Cables come out of the middle of a robot's shoulder through a plastic tube. We need a plate that holds the tube's flange down and closes the hole round the cables.

It sits in a round recess, 45 mm across. Four M3 threads lie at its bottom, on a 36 mm circle at 60°, 150°, 240° and 330°. The flange between is 44.4 mm across and has matching holes. The tube's bore is 18 mm.

The bundle is 11 mm thick and is already threaded and connected when the plate goes in. It twists by up to 110° each way as the shoulder turns, so no edge may cut it. Its leads lie loose, and the thinnest, the arm's earth wire, is 1.6 mm thick. The plate must come out again for service, from a recess too deep for fingers.

We build 200 robots a year, with one such shoulder each.

Since the cables are there first, the plate is split into two equal halves that close round them. One drawing serves both, at 400 pieces a year.

Each half is laser cut from 2 mm 5052 aluminium, with an outside radius of 22.2 mm, so it drops into the recess with 0.3 mm to spare. Two 3.4 mm holes take its screws. The central opening is 17 mm, which leaves 3 mm round the bundle and still covers the rim of the tube's bore. The slit between the halves is 0.6 mm all along. If it widened to 2 mm near the opening, the 1.6 mm earth wire could slip in and chafe on the edges. The slit's corners at the opening are rounded to 1 mm.

A notch in the outer edge, for a hook or a thin screwdriver, wouldn't serve to lift the half out: the tube's flange is as wide as the plate and would close the notch from below, so no tool would get under the half. Each half has an M3 thread instead, on the 36 mm circle midway between its two holes. The laser cuts its 2.5 mm core hole, and it is tapped after painting. An M3x30 screw turned into it stands out of the recess and serves as a handle.

Laser edges are sharp, and the cables rub here, so the pieces are tumbled before they are painted.

CAD program (CadQuery, mm):

```python
"""Shoulder cable plate."""

import math
import cadquery as cq

CLEAR = {3: 3.4, 4: 4.5, 5: 5.5, 6: 6.6, 8: 9}


def polar(r, angle, about=(0, 0)):
    return about[0] + r * math.cos(math.radians(angle)), about[1] + r * math.sin(math.radians(angle))


def ring(d, count, start=0, about=(0, 0)):
    return [polar(d / 2, start + 360 * k / count, about) for k in range(count)]


HUB_RECESS_D = 45
SPLIT_T, SPLIT_SCREWS = 2, ring(36, 4, 60)
SPLIT_LIFT, SPLIT_LIFT_CORE = polar(18, 105), 2.5  # the M3 thread to lift a half out by, and its core hole

slit = cq.Workplane("XY").box(60, 30.3, SPLIT_T, centered=(True, False, False)).translate((0, -30, 0))

plate = (
    cq.Workplane("XY")
    .circle(HUB_RECESS_D / 2 - 0.3)
    .circle(8.5)
    .extrude(SPLIT_T)
    .cut(slit)
    # the slit's corners, where the leads rub
    .edges("|Z")
    .edges(cq.selectors.BoxSelector((-10, 0, -1), (10, 1, SPLIT_T + 1)))
    .fillet(1)
)

plate = (
    plate.faces(">Z")
    .workplane(origin=(0, 0, 0))
    .pushPoints([SPLIT_LIFT])
    .hole(SPLIT_LIFT_CORE)  # tapped M3 after painting
    .pushPoints(SPLIT_SCREWS[:2])
    .hole(CLEAR[3])
)

result = plate
```
